- Six of these, stacked at the foot of a floating instrument tube, keep it upright.
- The stack must weigh about 13 kg and be no taller than 80 mm, so that the weight stays low.
- Around it: a plastic sleeve with a 172.8 mm bore, on the tube's axis.
- Through it: four M8 studs, parallel to the axis at radius 77 mm, 90° apart. They clamp the stack from above.
- Each disc is lowered over the studs by hand.
- The space is sealed, but some damp may condense in it.
- 120 a year.

Each disc has to bring about 2.2 kg within 13 mm of height. Lead would be shorter but is soft and unpleasant to handle, and the room allows steel.

A disc 172 mm across slides into the sleeve with 0.4 mm to spare all round. At 12 mm thick it weighs 22,980 mm² × 12 mm × 7.85 g/cm³ = 2.16 kg, so six make 13 kg in 72 mm.

Ordinary S235 plate of that thickness can be laser-cut, and nothing else about the shape needs a machine tool except the four stud holes. These are drilled 9 mm, which lets a disc drop over all four studs without jamming. They leave 4.5 mm of steel to the rim, enough for a part that is only clamped flat.

Zinc plating keeps the damp from rusting it.

CAD program (OpenSCAD, mm):

```openscad
// Ballast disc.

$fn = 256;

CLEAR = [[3, 3.4], [4, 4.5], [5, 5.5], [6, 6.6], [8, 9], [10, 11], [12, 13]];
STUD_M = 8;
STUD_R = 77;
BALLAST_D = 172;
BALLAST_T = 12;
eps = 0.01;

module circle_of(r, count, first = 0) {
    for (k = [0 : count - 1])
        rotate([0, 0, first + k * 360 / count])
            translate([r, 0, 0])
                children();
}

module disc() {
    difference() {
        cylinder(h = BALLAST_T, d = BALLAST_D);
        circle_of(STUD_R, 4)
            translate([0, 0, -eps])
                cylinder(h = BALLAST_T + 2 * eps, d = lookup(STUD_M, CLEAR));
    }
}

disc();
```
